A large formed ABS cover goes over a motor at a robot's elbow, and its face needs a fixing point far out from the casting. Please design the support.

Datum: motor centre on the casting's face, h outward, x and z across. The casting offers two M8 threads, 16 deep, at x = −126, z = 15 and 46. The cover's inner face lies at h = 268. It is 4 mm thick and has two Ø9 holes at x = −18, z = 15 and 46, for M6 screws from outside.

The motor is in between: 176 square up to h = 200, then Ø100 up to h = 258. Nothing may touch it. The support carries the cover's face only, while the arm swings at up to 110°/s. It stays hidden inside. We build 150 robots a year, with one on each.

Only 10 mm lie between the motor's end and the cover, and the screws need threads there that nobody can hold from behind. A strip of S235, 6 mm thick, does both: it gives M6 one diameter of thread and leaves 4 mm to the motor.

The strip is 58 wide and bent twice to a Z. Its foot lies on the casting under two M8 screws. The web rises at x = −96, 8 mm beside the motor. The top turns inward across the motor's end to x = −2, beyond the cover's screws, and lies flat against the plastic.

It is laser-cut, bent with inner radii of 6, and tapped. Out of sight, it needs no paint; zinc plating keeps it from rusting.

CAD program (CadQuery, mm):

```python
"""Cover strap. x and z are as in the brief; the casting's face (h = 0) lies at y = -58, and h runs toward -y."""

import cadquery as cq

CLEARANCE = {3: 3.4, 4: 4.5, 5: 5.5, 6: 6.6, 8: 9, 10: 11, 12: 13.5, 16: 17.5}

COVER_WALL = 4
MOTOR_3_Y = -58
COVER_SIDE = -330
COVER_SCREWS = [(-18, 15), (-18, 46)]
STRAP_X, STRAP_Z, STRAP_T = -96, (2, 60), 6
STRAP_SCREWS = [(-126, 15), (-126, 46)]


def upright(x, y):
    """Selects the upright edge at (x, y)."""
    return cq.selectors.NearestToPointSelector((x, y, sum(STRAP_Z) / 2))


top = COVER_SIDE + COVER_WALL
near = [(-2, top + STRAP_T), (STRAP_X, top + STRAP_T), (STRAP_X, MOTOR_3_Y), (-138, MOTOR_3_Y)]
far = [(-2, top), (STRAP_X - STRAP_T, top), (STRAP_X - STRAP_T, MOTOR_3_Y - STRAP_T), (-138, MOTOR_3_Y - STRAP_T)]

# a sheet bent to an inner radius of one thickness
strap = (
    cq.Workplane("XY", origin=(0, 0, STRAP_Z[0]))
    .polyline(near + far[::-1])
    .close()
    .extrude(STRAP_Z[1] - STRAP_Z[0])
    .edges("|Z")
    .edges(upright(*near[1]) + upright(*far[2]))
    .fillet(STRAP_T)
    .edges("|Z")
    .edges(upright(*far[1]) + upright(*near[2]))
    .fillet(2 * STRAP_T)
)

strap = (
    strap.copyWorkplane(cq.Workplane("XZ", origin=(0, MOTOR_3_Y, 0)))
    .pushPoints(STRAP_SCREWS)
    .circle(CLEARANCE[8] / 2)
    .cutBlind(STRAP_T)
    .copyWorkplane(cq.Workplane("XZ", origin=(0, top + STRAP_T, 0)))
    .pushPoints(COVER_SCREWS)
    .circle(6 / 2)
    .cutBlind(STRAP_T)
)

result = strap
```
